In the motor box of a rotary table, a row of rail terminals stands between the servo motor and a service hatch. This part carries the row.

Heights run from the box's floor, depths forward from its rear wall; both are 2 mm stainless 304.
- Rail: 35 mm high, 126 mm long, its middle 71 mm up and 74 mm forward. It faces the hatch and has two 5.5 mm holes 113 mm apart.
- An earth lead for the box ends 25 mm up and 82 mm forward.
- Motor: its side comes within 7.8 mm of the plane that the rail is mounted on. Its top is 105 mm up, and its plugs stand on top, where a hand must reach them from the hatch.
- A frame closes the box 147 mm forward of the rear wall.
- Wires leave the terminals upward and cross to the motor.
- Load: 0.2 kg of terminals, and a screwdriver's push.
- 200 a year.

Less than 8 mm is free beside the motor, so a tool can hardly reach behind a mounting plate once the motor is in. The bracket is therefore a plain 2 mm plate without holes, and studs for rail and earth lead are welded to its face. Its back stays smooth, 5.8 mm from the motor at the closest.

It is laser-cut from stainless 304, the steel of the box, so it can be welded in and passivated with it.

- At 147 mm long it reaches from the rear wall to the front frame. Foot and rear edge are welded to floor and wall, and these two seams at right angles hold it against the screwdriver.
- At 91 mm high it ends 2.5 mm above the rail and about 14 mm below the motor's top, so the way to the plugs stays open.
- The edges are deburred, because the wires cross the upper one.

CAD program (FreeCAD, mm):

```python
"""Terminal bracket.

x runs back to the rear wall at x = 60, y up from the box's floor at y = -129, and z from the motor's side toward the hatch.
"""

import FreeCAD as App
import Part
from FreeCAD import Vector

SHEET = 2
HOUSING_W = 184
HOUSING_SIDE = HOUSING_W / 2
BOX_Z0 = -131
BOX_BACK = 62
FRAME_T = 5
BRACKET_TOP = -38

BRACKET_FRONT, BRACKET_BACK, BRACKET_FOOT = FRAME_T - HOUSING_SIDE, BOX_BACK - SHEET, BOX_Z0 + SHEET
thickness = SHEET
radius = 1

flat = Part.makeBox(
    BRACKET_BACK - BRACKET_FRONT,
    BRACKET_TOP - BRACKET_FOOT,
    thickness,
    Vector(BRACKET_FRONT, BRACKET_FOOT, 0),
)
upright = [e for e in flat.Edges if e.BoundBox.ZLength > thickness / 2]
result = flat.makeFillet(radius, upright)

Part.show(result)
```
